Operators in gloves raise a hinged wafer frame by a small post on its lid, and use the same post to lift the lid off. Design the post.

The lid's top face is the datum. The lid is 2 thick, with a 4 mm hole countersunk to 6 on the underside. A wafer lies 0.82 below the lid, so nothing may project there. The frame's rim stands 1.5 above the lid nearby, and a fingertip needs at least 6 mm between the rim and whatever it hooks under. Normal pull is about 3.4 N; a knock near the top may reach 50 N from any side.

The post stays on the lid for good. It works at 1e-7 mbar, so the joint must not trap air. Yearly need: 100.

Hooking a gloved finger calls for a head on a stem, which is one short turning job in 304.

The post is 11.5 high. Its head is 8.5 across and 3 high, and the 6.5 stem gives a 1 mm lip all round. Under the head there is 8.5 to the lid, or 7 above the frame's rim. The head's edges have 0.4 chamfers for the glove.

A spigot 3.8 across and 2 long fits the lid's hole with 0.2 play and ends flush below. Two weld stitches lie in the countersink, so nothing reaches toward the wafer and the fit stays open between them. If the spigot alone took a 50 N knock at the very top, 575 N mm on 5.4 mm³ would make 107 MPa, half of yield.

The model, in CadQuery:

```python
"""Post."""

import cadquery as cq

EDGE = 0.4
PLATE_T = 2
POST_H = 11.5
POST_D = 6.5
POST_HEAD_D = 8.5
POST_HEAD_H = 3
SPIGOT_D = 4
SPIGOT_PLAY = 0.2

post = (
    cq.Workplane("XY", origin=(0, 0, POST_H))
    .circle(POST_HEAD_D / 2)
    .extrude(-POST_HEAD_H)
    .edges("%CIRCLE")
    .chamfer(EDGE)
    .faces("<Z")
    .workplane()
    .circle(POST_D / 2)
    .extrude(POST_H - POST_HEAD_H)
    .faces("<Z")
    .workplane()
    .circle((SPIGOT_D - SPIGOT_PLAY) / 2)
    .extrude(PLATE_T)
)

result = post
```
